The nut of a ball screw tries to spin the piston it is fixed to. Two of these parts, on opposite sides of the piston, run in grooves of the barrel and hold it. Radii are from the screw's axis.

- Barrel: bore radius 31.5 mm; groove 10.5 mm wide, floor at 33.8 mm, as extruded and anodised.
- Piston: outer radius 31 mm. It offers a flat seat at 26.5 mm with an M3 thread 7.5 mm deep, and up to 30 mm of length. Its pocket will be cut to fit this part.
- Torque on the piston: 1.8 N m at rated thrust and 5.4 N m at peak thrust, shared by both.
- The piston may turn by no more than 1° either way.
- 250 mm/s, greased.
- 1,000 a year.

At about 32 mm radius, 1.8 N m shared by two blocks is 28 N each. The block is 28 mm long with 2 mm corner radii, so 24 mm of flank bear, about 2 mm high. That gives 0.6 MPa, and 0.15 MPa m/s at full speed. Peak thrust, which the motor gives only for moments, triples this to 1.8 MPa and 0.44 MPa m/s. Greased acetal should bear this; wear is to be tested. The block is milled in two set-ups.

It is 10 mm wide, 0.25 mm clear on each side of a groove that is not machined. At 33 mm radius this lets the piston turn about 0.43°, inside the limit.

The height of 6.8 mm puts the top at 33.3 mm radius, 0.5 mm under the groove's floor, so the block never carries the piston's weight. An M3 socket screw holds it, with the head sunk 3.3 mm and so 0.3 mm below the surface. The top edges have a 0.2 mm chamfer.

The model, in CadQuery:

```python
"""Guide block. z = 0 lies on the piston's seat, 26.5 mm from the screw's axis; z points outward and x along that axis."""

import cadquery as cq

CLEARANCE = {2: 2.4, 3: 3.4, 4: 4.5, 5: 5.5, 8: 9}
GUIDE_L = 28
GUIDE_W = 10
GUIDE_H = 6.8
GUIDE_R = 2
GUIDE_WELL_D = 6
GUIDE_WELL = 3.3
GUIDE_EDGE = 0.2

block = (
    cq.Workplane("XY")
    .box(GUIDE_L, GUIDE_W, GUIDE_H, centered=(True, True, False))
    .edges("|Z")
    .fillet(GUIDE_R)
    .faces(">Z")
    .edges()
    .chamfer(GUIDE_EDGE)
    .faces(">Z")
    .workplane(origin=(0, 0, GUIDE_H))
    .cboreHole(CLEARANCE[3], GUIDE_WELL_D, GUIDE_WELL)
)

result = block
```
